This piece joins a robot's column to its base. The column is four upright 20 mm square steel tubes, centred on a 64 by 56 mm rectangle and closed at their tops; they are to be joined to it for good, and the whole must not rust. Below lies a flat 4 mm steel deck with a 64 mm hole under the column's centre, free to 85 mm on either side and 75 mm front and back. The column must come off the deck with a hand tool from above. A shove on the laden figure brings 70 N m at this level, toward front or back. 100 are wanted a year.

The joint must pass 70 N m from four tubes into a thin deck and still come apart. A flat plate does it: 4 mm S235, laser-cut to 146 by 116 mm with 10 mm corners, and the tubes welded on top.

Four 6.6 mm holes for M6 screws stand on 124 by 94 mm, outside the tubes, where a key reaches them from above. Each screw holds 70 / 0.094 / 2 = 372 N. From screw to tube corner is 22 mm, and on a strip 40 mm wide that gives about 77 MPa, a third of yield.

Under each tube is a 5 mm hole. The tubes are closed at the top, so without these holes wash water would stay inside and trapped air would blow through the powder coating in the oven. There is also a 40 mm hole in the middle.

CAD program (CadQuery, mm):

```python
"""Column foot."""

import cadquery as cq

UPRIGHT_PITCH = (64, 56)
PLATE_T = 4
FOOT_SIZE = (146, 116)
FOOT_HOLES = (124, 94)
LOOM_D = 34
CLEAR = {3: 3.4, 4: 4.5, 5: 5.5, 6: 6.6, 8: 9}  # clearance holes


result = (
    cq.Workplane("XY")
    .rect(*FOOT_SIZE)
    .extrude(PLATE_T)
    .edges("|Z")
    .fillet(10)
    .cut(
        cq.Workplane("XY")
        .rarray(*FOOT_HOLES, 2, 2)
        .circle(CLEAR[6] / 2)
        .extrude(PLATE_T)
    )
    .cut(cq.Workplane("XY").circle((LOOM_D + 6) / 2).extrude(PLATE_T))
    .cut(
        cq.Workplane("XY")
        .rarray(*UPRIGHT_PITCH, 2, 2)
        .circle(5 / 2)
        .extrude(PLATE_T)
    )
)
```
